Two slotted stays hold a switchgear unit's hinged fuse cover level when it is open. Each stay is pinned at both ends, to the cover and to a rail above it, and every pin needs an anchor.

- Pin: a shoulder screw with an M4 thread 8 mm long; its 5 mm shoulder seats against the anchor's side.
- The pin's axis lies 16 mm from the flat steel sheet that carries the anchor, at the cover and at the rail alike.
- The stay's middle plane lies 2 mm from the face on which the shoulder seats.
- Load: 220 N along the stay when someone leans on the open cover; the direction changes as the cover swings.
- Painted together with the cover or rail.
- 2,400 a year.

One flat lug, welded by its edge, serves all four places, since the pin stands 16 mm off the sheet at each of them.

It is cut by laser from 4 mm S235 and needs no bend. The thickness gives the M4 thread about six turns. The lug widens from 16 mm at its rounded tip to 26 mm at the welded edge. If the stay pulls parallel to the sheet, the root bends with 220 × 16 = 3,520 N mm on 451 mm³, or 8 MPa.

If it pulls straight out, the stay's plane lies 4 mm beside the lug's own, and the lug bends sideways: 880 N mm on 69 mm³ is 13 MPa. Both are small for mild steel.

The hole is left by the laser and then drilled and tapped, because a cut edge is a poor start for a small thread. The thread is masked when the welded assembly is powder coated.

The model, in CadQuery:

```python
"""Stay lug, drawn about its pin's axis, in the middle of its thickness; the welded edge lies toward -Y."""

import cadquery as cq

SHEET = 2  # thickness of the cover's sheet
STAY_FOOT = (18, 677)  # the cover's pin: behind the cover's front face, and above the floor
PLATE_T = 4

reach = STAY_FOOT[0] - SHEET
lug = (
    cq.Workplane("YZ")
    .polyline([(-reach, -10), (8, -8), (8, 8), (-reach, 16)])
    .close()
    .moveTo(0, 0)
    .circle(4 / 2)  # M4
    .extrude(PLATE_T / 2, both=True)
    .edges("|X and >Y")
    .fillet(7)
)

result = lug
```
